- Spine of a robot's forearm: carries the hand and takes the push of the finger cords' sheaths.
- Datum: the wrist's centre; z up the forearm, y to the rear.
- Top: a drive holder at z 120.5, a ring 51 mm inside and 92 outside, with M3 threads on a 59 mm circle at -21°, 90° and 201°.
- Sheath ends, 4 mm across, push upward at z 52. Places (x, y): 0, -28; ±9, -27.5; ±18, -24; ±22, ±5.6; ±22, 0; ±6, 27.5. A hand uses one of the two at ±22, 0; the other hand uses its mirror. The 0.8 mm cords go on up. Eleven drives pull 240 N each at most.
- Four 4 mm guide pins run from z 52 to the holder at x ±25.5, y 12.5 and 19.5. The crossheads of two wrist drives slide on them.
- Wrist: a 9 mm square bar turns on a 5 mm shoulder screw with M4 thread, along y.
- A circuit board and a water tank sit on the flanks, on M3 screws at z 71 and 109.
- The forearm's cover screws to the rear, M3 at z 33.5 and 104. A guide that shuts in the sheath ends screws on from below at z 52, M3 at x 0, y -17.
- 100 a year, in damp air.

If every drive pulls at once, the sheaths push with 11 × 240 = 2.6 kN. I take that straight back to the drive holder through one bar of 7075, 12 × 18 mm in section: about 12 MPa of compression, and 28 of bending, as more cords run in front. Milling it from a block keeps bar and flanges in one piece, and anodising suits the damp.

The sheath flange is 6 mm thick, with 1.6 mm holes that pass the cord and stop the sheath. It has all thirteen holes, so one stem serves both hands. Five sheaths push on its front, about 17 mm ahead of the bar. If the bar's 12 mm of width alone took that, it would be 1,200 × 17 / (12 × 6² / 6) = 283 MPa, against a yield near 500. Two arms at the rear hold the guide pins by a press fit. Each arm hangs on a neck only 3 × 6 mm, and a pin can take 1.5 kN to press in. At 10.5 mm from the neck that would be 1,500 × 10.5 / (3 × 6² / 6) = 875 MPa, so a forked block must back the arm from above while its pins go in from below.

The top flange is 6 mm thick and 66 mm across, cut away on both sides for leads and hoses. The holder is open inside 51 mm, so the push bends the flange. The push is centred 6.9 mm ahead of the bar's middle, so the front edge of the opening takes 2,640 × 32.4 / 51 = 1,680 N, 16.5 mm from the bar. On the bar's width alone, a 4 mm flange would see 1,680 × 16.5 / (12 × 4² / 6) = 866 MPa, far over yield; the plate beside it helps, but I don't count on it for so much. At 6 mm it is 385 MPa. M3 × 12 screws reach 6 mm into the holder, and board and tank end 1.5 mm below the flange. The narrow bar leaves its flanks free for board and tank. At the wrist a 9.2 mm slot takes the square bar; the shoulder screw passes the rear ear and threads into the front one.

The part in CadQuery (millimetres):

```python
"""Wrist stem. z runs up the forearm, and the wrist's centre is at z = -250 here. The sheaths' ferrules butt against its flange, which takes the whole grip; their liners go on through its holes."""

import math
import cadquery as cq

PRESS = 0.02  # interference on a diameter
CLEAR = {2: 2.4, 2.5: 2.9, 3: 3.4, 4: 4.5, 5: 5.5}
DRIVE_LENGTH = 69.5  # the forearm's rotary drive, from its output face to its end cap
TWIST_FACE, FOREARM_LENGTH = -27, 250
COOLER_Z, COOLER = TWIST_FACE - DRIVE_LENGTH, (92, 33)
DRIVE_COUNT = 13
STEM, STEM_FOOT = (6, 9), 6  # half sizes of the bar; thickness of the top flange, which bridges the holder's opening
GUIDE_Z = -198
SHEATH_STOP = 6
GUIDE_PIN = (4, 72)
GUIDE_PINS = [(25.5, 12.5), (25.5, 19.5)]
CORD_WAY = 1.6


def polar(radius, degrees):
    return radius * math.cos(math.radians(degrees)), radius * math.sin(math.radians(degrees))


def bolt_circle(d, count, start=0):
    return [polar(d / 2, start + 360 * k / count) for k in range(count)]


def both(points):
    """The points and their mirror images across x = 0."""
    return [(side * p[0], *p[1:]) for p in points for side in (1, -1)]


def symmetric(half):
    """A whole outline from its half at +x."""
    return [*half, *[(-p[0], *p[1:]) for p in reversed(half) if p[0]]]


STEM_Z = COOLER_Z - COOLER[1]
BETWEEN_DRIVES = bolt_circle(59, DRIVE_COUNT, 180 / DRIVE_COUNT - 90)
STEM_BOLTS = [BETWEEN_DRIVES[k] for k in (2, 6, 10)]
FOREARM_FIXINGS = [(0, z) for z in (-146, -216.5)]
GUIDE_EYES = [(0, -28), (9, -27.5), (18, -24), (22, -5.6), (22, 5.6), (6, 27.5), (-6, 27.5), (-22, 5.6), (-22, -5.6), (-18, -24), (-9, -27.5)]
SECOND_EYE = (-22, 0)  # one drive spreads two fingers
GUIDE_FIXINGS = [(0, -17)]
ALL_EYES = GUIDE_EYES + both([SECOND_EYE])
HAND_BOARD_Z = -160
HAND_BOARD_PITCH = 38

half, deep = STEM
foot_plane = cq.Workplane("XY", origin=(0, 0, STEM_Z))
guide_plane = cq.Workplane("XY", origin=(0, 0, GUIDE_Z))
side_plane = cq.Workplane("YZ", origin=(-half, 0, 0))

stem = (
    cq.Workplane("XZ", origin=(0, deep, 0))
    .moveTo(half, STEM_Z)
    .lineTo(-half, STEM_Z)
    .lineTo(-half, -FOREARM_LENGTH)
    .threePointArc((0, -FOREARM_LENGTH - half), (half, -FOREARM_LENGTH))
    .close()
    .extrude(2 * deep)
)
stem = stem.union(foot_plane.circle(66 / 2).extrude(-STEM_FOOT))

# leads, hoses and crossheads
for side in (1, -1):
    stem = stem.cut(
        foot_plane.center(side * 30, 21.75).rect(40, 56.5).extrude(-STEM_FOOT).edges("|Z").fillet(6.5)
    )

flange = [(12, -30.5), (12, -27), (21, -27), (21, -deep), (25, -deep), (25, deep), (29, deep), (29, 23), (22, 23), (22, deep), (7.8, deep), (7.8, 32.5)]
stem = stem.union(guide_plane.polyline(symmetric(flange)).close().extrude(SHEATH_STOP))
stem = stem.cut(guide_plane.pushPoints(ALL_EYES).circle(CORD_WAY / 2).extrude(SHEATH_STOP))

stem = stem.cut(
    cq.Workplane("XY", origin=(0, 0, -FOREARM_LENGTH - 2.5)).box(20, 9.2, 35).edges("|X").fillet(3.5)
)

stem = stem.cut(foot_plane.pushPoints(STEM_BOLTS).circle(CLEAR[3] / 2).extrude(-STEM_FOOT))
stem = stem.cut(guide_plane.pushPoints([STEM_BOLTS[1]]).circle(3.4 / 2).extrude(SHEATH_STOP))  # the key reaches the rear screw through this
stem = stem.cut(guide_plane.pushPoints(both(GUIDE_PINS)).circle((GUIDE_PIN[0] - PRESS) / 2).extrude(SHEATH_STOP))  # back each arm while its pins are pressed in
stem = stem.cut(side_plane.pushPoints([(deep + 6, 21 - FOREARM_LENGTH)]).circle(18 / 2).extrude(2 * half))  # two ball joints on the palm pass here when the hand bends back

wrist_plane = cq.Workplane("XZ", origin=(0, 0, -FOREARM_LENGTH))
stem = stem.cut(wrist_plane.circle(5 / 2).extrude(-deep))
stem = stem.cut(wrist_plane.circle(4 / 2).extrude(deep))

stem = stem.cut(
    side_plane.pushPoints([(0, HAND_BOARD_Z - HAND_BOARD_PITCH / 2), (0, HAND_BOARD_Z + HAND_BOARD_PITCH / 2)])
    .circle(3 / 2)
    .extrude(2 * half)
)
stem = stem.cut(guide_plane.pushPoints(GUIDE_FIXINGS).circle(3 / 2).extrude(SHEATH_STOP))
stem = stem.cut(cq.Workplane("XZ", origin=(0, deep, 0)).pushPoints(FOREARM_FIXINGS).circle(3 / 2).extrude(8))

result = stem
```
